This moving head comes down on a carton and carries the tools that close its bottom. Datum: the carton's front corner at its bottom crease; x along the carton, y rearward; underside z 0.

Above it:
- Cylinder tool plate, 91 × 38, centred on (80,157); M5 at x 41/119, y 144/170. Thrust 295 N at 0.6 MPa, and 393 N at 0.8 MPa, the most that the air may have.
- Folder lugs, M5: x 11/31, y 1.9/28.1. Their cylinder's anchor: x 204/222, y 13.
- Two finger brackets, M5 at x 44/62: front at y −20; rear anywhere from y 60 to 120, with 15 mm of slot in the bracket.
- Hose guide, M5: (−60,158).

Down past it: 14 mm finger spindles at x 14, in line with the brackets.

Below it: a blade, M5 at (−84,150) and (−84,168).

The underside slides against card. A jam may load the front edge of the carton, y 0, with the full thrust. 60 are needed a year.

All these tools must keep their places relative to the crease, so they share one plate: 10 mm aluminium tooling plate, cut through and finished in a jig.

The outline follows the jobs. A body from x 23 to 140 joins the cylinder to the carton, a tail to x 233 holds the anchor, and an arm to x −97 holds the blade. The edge at x 23 clears the spindles by 2 mm at every carton length. Between y −10 and 50 the plate reaches on to x 3, under the folder's lugs.

Five rows of threads, 15 mm apart, match the bracket's slot, so the rear finger finds any setting.

Lug, anchor and cylinder screws are sunk into the underside, where card slides.

In a jam at 0.8 MPa, 393 N acts 138 mm in front of the tool plate. Over 117 × 10 mm that gives 28 MPa and about 0.5 mm of bend.

CAD program (FreeCAD, mm):

```python
"""Top plate."""

import FreeCAD as App
import Part
from FreeCAD import Vector

CARTON_L = 70
GUIDED = {  # compact guided cylinders (MGPM pattern), by bore
    16: dict(w=64, t=33, body=33, gap=5, plate=(62, 25, 8), rod=10, rods=46, front=(54, 16), side=24, bolt=4, rear=(38, 22), port="M5"),
    20: dict(w=83, t=36, body=37, gap=6, plate=(81, 30, 10), rod=12, rods=54, front=(70, 18), side=28, bolt=5, rear=(44, 24), port="G1/8"),
    25: dict(w=93, t=42, body=62, gap=6, plate=(91, 38, 10), rod=16, rods=64, front=(78, 26), side=34, bolt=5, rear=(50, 30), port="G1/8"),  # with air cushions
}
LINK_STROKE = 50
LINK_SHUT = 190
EYE_W = 12
TAIL_W = 16
LEVER_T = 12
BED = (-295, 430, 3, 280)
HINGE = 10  # each folding axis lies this far outside both faces of its crease
LEVER_TIP = LINK_STROKE / 2
LUG_HOLES = (21, 41)
ANCHOR_HOLES = (-1, 17)
COLUMN_U = 80
HEAD_V = 157
HEAD_T = 10
FOLDER_V = 15
FINGER_U = 14
FINGER_OUT = 20
FINGER_BOLTS = (30, 48)
FINGER_STEP = 15
FINGERS = {"front": -FINGER_OUT, "rear": CARTON_L + FINGER_OUT}
BLADE_BOLTS = [(-84, 150), (-84, 168)]
LOOM_HOLDER = (-60, 158)
CLEAR = {3: 3.4, 4: 4.5, 5: 5.5, 6: 6.6, 8: 9, 10: 11}
SINK_M5 = (10, 5.5)
END_PLAY = 0.1


def lift(points, z):
    return [Vector(x, y, z) for x, y in points]


def corners(dx, dy):
    return [(a * dx / 2, b * dy / 2) for a in (-1, 1) for b in (-1, 1)]


def drill(part, points, d, depth):
    return part.cut([Part.makeCylinder(d / 2, depth, p) for p in points])


def counterbore(part, points, depth):
    """For M5 socket heads."""
    part = drill(part, points, CLEAR[5], depth)
    return drill(part, points, *SINK_M5)


def moved(place, points):
    return [place.multVec(Vector(*p)) for p in points]


FOLDER_LINK = App.Placement(Vector(-HINGE, FOLDER_V, HINGE), App.Rotation(Vector(1, 0, 0), 90))
ANCHOR_X, ANCHOR_Z = LEVER_TIP + LINK_SHUT, (TAIL_W - EYE_W) / 2
LUG_PITCH = LEVER_T + 1 + END_PLAY  # from a lever to its lug, over the flange of the bush
FOLDER_LUG_Z = [-LUG_PITCH, LUG_PITCH]


def link_holes(link, lugs):
    """Screws of a linkage's two lugs and its anchor, on the working face of the plate."""
    return moved(link, [(x, -HINGE, z) for z in lugs for x in LUG_HOLES] + [(ANCHOR_X + x, -HINGE, ANCHOR_Z) for x in ANCHOR_HOLES])


tail, notch, ear = ANCHOR_X - HINGE + 28, FINGER_U + 9, FINGER_U + FINGER_BOLTS[1] + 12
shape = lift([(notch, -38), (ear, -38), (ear, -6), (tail, -6), (tail, 32), (140, 32), (140, 177), (-97, 177), (-97, 140),
              (notch, 140), (notch, 50), (BED[2], 50), (BED[2], -10), (notch, -10)], 0)
plate = Part.Face(Part.makePolygon(shape + shape[:1])).extrude(Vector(0, 0, HEAD_T))
plate = plate.makeFillet(7, [e for e in plate.Edges if e.BoundBox.ZLength > HEAD_T / 2])
plate = counterbore(plate, link_holes(FOLDER_LINK, FOLDER_LUG_Z), HEAD_T)
plate = counterbore(plate, [Vector(COLUMN_U + x, HEAD_V + y, 0) for x, y in corners(*GUIDED[25]["front"])], HEAD_T)
rows = [FINGERS["front"]] + [FINGERS["rear"] + k * FINGER_STEP for k in range(-2, 3)]
plate = drill(plate, lift([(FINGER_U + x, v) for x in FINGER_BOLTS for v in rows] + BLADE_BOLTS + [LOOM_HOLDER], 0), 5, HEAD_T)

result = plate
Part.show(result)
```
